Grippers from many makers must bolt to this robot's wrist. Measure depth from the tool face, inward, on the hand's axis.

- Tool side: ISO 9409-1-31.5-4-M5, that is four M5 threads on Ø31.5 at 0, 90, 180 and 270°, a Ø5 pin hole at 45° on the same circle, and a Ø20 centre bore.
- Hand's cup: rim Ø42 at 6 mm depth, bore Ø34 going 10.5 mm further. Radial M2.5 screws come through its wall at 12 mm depth, at 45, 135, 225 and 315°.
- Inside the cup, on its floor, a fuse reaches 9.4 mm from the axis and 3 mm up.
- A 9 mm wide socket, live at 24 V, sits in the cup's wall at 180°, just below the rim, and its wires come from inside. It lies 6.2 to 11 mm deep and reaches in to 14.4 mm from the axis.
- Load: 3 kg tool, 14 N m peak in twist or bending.
- Tools are changed often; 1,000 flanges a year.

A round face, a spigot and a centre bore make this a turned ring in 6061-T6. The face is Ø40 and stands 6 mm proud of the cup, which gives the M5 holes 6 mm of length. Bare aluminium threads would wear when tools are changed often, so all four holes take stainless M5 wire thread inserts, 5 mm long. These sit in Ø6.04 threads, which leave 1.2 mm of metal to the Ø40 rim. They go in after anodising, half a turn below the face, and their tangs are broken off and taken out before the ring enters the cup.

The spigot, 8.5 mm long, centres the ring in the cup. Behind the M5 threads it has to go: an insert's thread at 15.75 mm radius reaches out to 18.77, past the spigot's 17 mm, and would break through its side. So the spigot is milled away there. Bolt ends still have no room behind the threads. At 0, 90 and 270° the cup's rim, which starts at 17 mm radius, lies right behind the thread's outer side: a bolt that enters more than 6 mm presses on it, pushes the ring off the cup and leaves the tool loose. At 180° the socket lies 0.2 mm behind the thread, and a bolt that enters more than 6.2 mm drives into it and can short its 24 V. So the Ø40 rim, which stays in sight when a tool is on, is laser-marked at 180° "M5, max 6 mm deep", and the writer of the mounting instructions is asked to give the same limit. What remains, besides a thin wall round the bore, is four blocks at 45°, exactly where the cup's radial screws need metal. The relief at 180° lets the socket's wires through.

In twist, 14 N m at 17 mm radius puts 206 N on each of the four M2.5 screws.

The Ø20 bore runs right through and passes round the fuse. The radial threads are tapped in a jig, to match the cup.

CAD program (CadQuery, mm):

```python
"""Tool flange. The tool face is at z = 49, and depth from it runs toward -z."""

import math
import cadquery as cq

CUP_RIM = 43
TOOL_FACE = 49
SLIP = 0.04
TOOL_THREAD = 6.04  # takes an M5 wire thread insert, 5 long
COVER_SCREW_ANGLES = (45, 135, 225, 315)
CUP_D = 42
CUP_BORE = 34
CUP_BACK = 31
CUP_SCREW_Z = 37
CUP_SCREW_M = 2.5
TOOL_NOTCH = (9, 5)
TOOL_D, TOOL_CIRCLE, TOOL_CENTRE, TOOL_PIN = 40, 31.5, 20, 5  # ISO 9409-1-31.5-4-M5


def polar(r, angle):
    return r * math.cos(math.radians(angle)), r * math.sin(math.radians(angle))


def tool_ring_profile():
    """The corners (r, z) of the turned profile, with its chamfers."""
    bore, rim = TOOL_CENTRE / 2, TOOL_D / 2
    spigot, end = (CUP_BORE - SLIP) / 2, CUP_SCREW_Z - 2.5
    return [
        (bore, TOOL_FACE - 0.5),
        (bore + 0.5, TOOL_FACE),
        (rim - 0.4, TOOL_FACE),
        (rim, TOOL_FACE - 0.4),
        (rim, CUP_RIM),
        (spigot, CUP_RIM),
        (spigot, end + 0.5),
        (spigot - 0.5, end),
        (bore, end),
    ]


half = TOOL_NOTCH[0] / 2 + 0.1
ring = cq.Workplane("XZ").polyline(tool_ring_profile()).close().revolve(360, (0, 0, 0), (0, 1, 0))

# notches in the spigot, below the bolts
notch_start = TOOL_CIRCLE / 2 - 3.5
notch = (
    cq.Workplane("XY", origin=((notch_start + TOOL_D) / 2, 0, CUP_RIM))
    .rect(TOOL_D - notch_start, 2 * half)
    .extrude(CUP_BACK - CUP_RIM)
    .edges("|Z")
    .fillet(3.1)
)
for angle in (0, 90, 270):
    ring = ring.cut(notch.rotate((0, 0, 0), (0, 0, 1), angle))

# the way to the tool socket
way = cq.Workplane("XY", origin=(-TOOL_D / 2, 0, CUP_RIM)).rect(TOOL_D, 2 * half).extrude(CUP_BACK - CUP_RIM)
ring = ring.cut(way)

# M5 once the inserts are in; the rim is laser-marked "M5, max 6 mm deep"
bolts = (
    cq.Workplane("XY", origin=(0, 0, TOOL_FACE))
    .polarArray(TOOL_CIRCLE / 2, 0, 360, 4)
    .circle(TOOL_THREAD / 2)
    .extrude(CUP_RIM - TOOL_FACE)
)
ring = ring.cut(bolts)

# reamed pin hole, with the drill's point
pin_r = TOOL_PIN / 2
pin_depth = TOOL_FACE - CUP_RIM + 0.6
pin = (
    cq.Workplane("XZ", origin=(*polar(TOOL_CIRCLE / 2, 45), TOOL_FACE))
    .polyline([(0, 0), (pin_r, 0), (pin_r, -pin_depth), (0, -pin_depth - pin_r * math.tan(math.radians(20)))])
    .close()
    .revolve(360, (0, 0, 0), (0, 1, 0))
)
ring = ring.cut(pin)

# radial threads for the cup screws
for angle in COVER_SCREW_ANGLES:
    mouth = cq.Plane(
        origin=(*polar(CUP_BORE / 2, angle), CUP_SCREW_Z),
        xDir=(0, 0, 1),
        normal=(*polar(1, angle), 0),
    )
    screw = cq.Workplane(mouth).circle(CUP_SCREW_M / 2).extrude(-((CUP_BORE - TOOL_CENTRE) / 2 + 0.2))
    ring = ring.cut(screw)

result = ring
```
